Drops that run down the centre of our centrifuge's rotor must not fall on the crown of the motor cover, which has the shaft's opening in it. Please design a skirt for the rotor's boss that sheds them beyond a radius of 20 mm. The empty rotor must also stand on it on a bench, with the rubber bush in its centre off the surface.

Heights are from the top of the drive hub's collar, which is 13 mm across. The bush ends at 0. The boss, of glass-filled nylon, widens from 13.76 mm at 0.3 to 14.0 mm at 11, where it meets the rotor's flat underside. The cover's crown lies at −3.2 near the shaft and −4.7 at 18 mm radius, and the rotor may shift by 1 mm against it. Hanging tubes pass at 25 mm radius at height −1.

It turns at 5,000 rpm, at 4 to 45 °C, and meets water and 70% ethanol. One per machine, 30,000 a year.

A sleeve with a flared brim does both jobs. The brim ends at 20.5 mm radius, past the cover's crown, and still leaves about 4 mm to the hanging tubes.

Its rim reaches 1.8 mm below the datum. On a bench the rotor therefore stands on a ring 41 mm across, with the bush 1.8 mm clear. In the machine the rim stays 2.9 mm above the cover, more than the 1 mm shift. Nearer the axis the underside rises to 0.5 mm above the collar, so the foot never sets the rotor's height.

The sleeve's bore follows the boss's taper with 0.05 mm a side for adhesive, over 10.5 mm of length. Its top end butts against the rotor's underside, which places it.

I use PA6 with 30% glass, so that foot and boss expand alike. Spinning hardly loads it: the rim runs at 10.7 m/s, which gives 1,360 × 10.7² = 0.16 MPa. It is injection moulded in two halves, parted at the rim. The bore widens upward and the sleeve's outside narrows, so both leave the same half.

CAD program (build123d, mm):

```python
"""Rotor foot. The flared foot under the tube rotor, bonded on its boss."""

from build123d import *

ROTOR_WALL = 2
BOWL_Z = 13
STOCK_R = 7


def outline(*corners):
    """A polygon; a third number rounds that corner."""
    with BuildSketch() as s:
        Polygon(*[c[:2] for c in corners], align=None)
        for x, y, radius in (c for c in corners if len(c) == 3):
            fillet(s.vertices().sort_by_distance((x, y, 0))[0], radius)
    return s.sketch


def spun(*corners):
    """An outline of (radius, height), revolved about Z."""
    with BuildPart() as p:
        with BuildSketch(Plane.XZ):
            add(outline(*corners))
        revolve(axis=Axis.Z)
    return p.part


top = BOWL_Z - ROTOR_WALL
with BuildPart() as p:
    add(spun((STOCK_R - 0.07, 0.5), (STOCK_R + 0.05, top), (9.5, top), (9.7, 2.4, 0.5), (13.3, 2.4, 2), (20.5, -0.7), (20.5, -1.8), (18.3, -1.8), (12.9, 0.5)))

result = p.part
```
